A walking trainer's carriage rests on two springs, and this bracket brings their push into the carriage plate. One per machine, 20 a year.

The datum is the plate's rear face, on its centre line, at the height of the springs' upper ends. The plate is 8 mm thick and has two 9 mm holes, 18 mm left and right, 12 mm above the datum. Two vertical 12 mm pins stand 34 mm behind the plate, 70 mm left and right. They slide through plastic bushes with a 14 mm body, 14 mm long, and a 20 mm flange underneath. Springs of 40 mm outside diameter press up round the flanges. Each side takes up to 1,650 N when a buffer catches a sinking wearer: 450 N from the spring and 1,200 N from the buffer.

A cable clip with an M4 screw sits on top, 13 mm to the left and 26 mm behind the plate. The pins' upper stops need free travel from 24 mm above the datum.

Springs and buffers, 34 mm behind the plate, try to peel the bracket off it: 3,300 N × 34 mm = 112 N·m. The depth of the block resists this. At 24 mm high, the limit set by the pins' stops, the two M8 screws sit 12 mm below the upper edge and share about 9.4 kN.

I mill it from 6061 plate in two set-ups, with both 14 mm bush seats reamed in the same one, so that the pins run parallel. The outline is a shallow V: a 56 mm wide foot on the plate and a wing to each pin. Round each seat the wing keeps a land for the whole 40 mm spring. Between the wings the rear edge is cut back to 32 mm from the plate, where 20 mm of M8 thread still fits. The clip's M4 thread is 7 mm deep. The part stays bare.

CAD program (OpenSCAD, mm):

```openscad
// Float bracket. X points left, Y to the rear and Z up; the origin lies midway between the pins, 34 mm behind the brief's datum.

$fn = 96;

BLOCK_H = 34;
FLOAT_X = 70;
FLOAT_T = 24;
FLOAT_SCREW_X = 18;
SEAT_D = 42;
PITCH = [[3, 0.5], [4, 0.7], [5, 0.8], [6, 1], [8, 1.25], [10, 1.5]];
SIDES = [1, -1];
TRUNK_CLIP = [13, -8];

r = SEAT_D / 2;
eps = 0.01;

// A hole down from its mouth at the origin.
module hole(d, depth) {
    translate([0, 0, -depth])
        cylinder(d = d, h = depth + eps);
}

// Tapped hole, drilled three pitches deeper than its thread.
module blind_thread(d, depth) {
    pitch = lookup(d, PITCH);
    hole(d, depth);
    hole(d - pitch, depth + 3 * pitch);
}

function unit(v) = v / norm(v);

// Points of the arc of radius r that rounds corner p between its neighbours a and b.
function corner_arc(a, p, b, r) =
    let (
        u = unit(a - p),
        v = unit(b - p),
        half = acos(u * v) / 2,
        centre = p + unit(u + v) * r / sin(half),
        from = p + u * r / tan(half) - centre,
        start = atan2(from[1], from[0]),
        turn = sign(u[1] * v[0] - u[0] * v[1]) * (180 - 2 * half),
        steps = ceil(abs(turn) * $fn / 360)
    )
    [for (i = [0 : steps])
        let (angle = start + turn * i / steps)
        centre + r * [cos(angle), sin(angle)]];

// An outline through corners [x, y, radius]; radius 0 stays sharp.
module rounded(corners) {
    n = len(corners);
    xy = [for (c = corners) [c[0], c[1]]];
    polygon([for (i = [0 : n - 1])
        each corners[i][2] == 0
            ? [xy[i]]
            : corner_arc(xy[(i + n - 1) % n], xy[i], xy[(i + 1) % n], corners[i][2])]);
}

function both_sides(corners) = concat(
    corners,
    [for (i = [len(corners) - 1 : -1 : 0])
        [-corners[i][0], corners[i][1], corners[i][2]]]
);

difference() {
    linear_extrude(FLOAT_T)
        rounded(both_sides([
            [FLOAT_X - 2 * r, -BLOCK_H, 0],
            [FLOAT_X + r, 3 - r, 18],
            [FLOAT_X + r, r, 20],
            [FLOAT_X - 12, r, 20],
            [FLOAT_X - 32, -2, 12]
        ]));

    for (s = SIDES) {
        translate([s * FLOAT_X, 0, FLOAT_T])
            hole(14, FLOAT_T + eps);
        translate([s * FLOAT_SCREW_X, -BLOCK_H, FLOAT_T / 2])
            rotate([90, 0, 0])
                blind_thread(8, 20);
    }

    translate([TRUNK_CLIP[0], TRUNK_CLIP[1], FLOAT_T])
        blind_thread(4, 7);
}
```
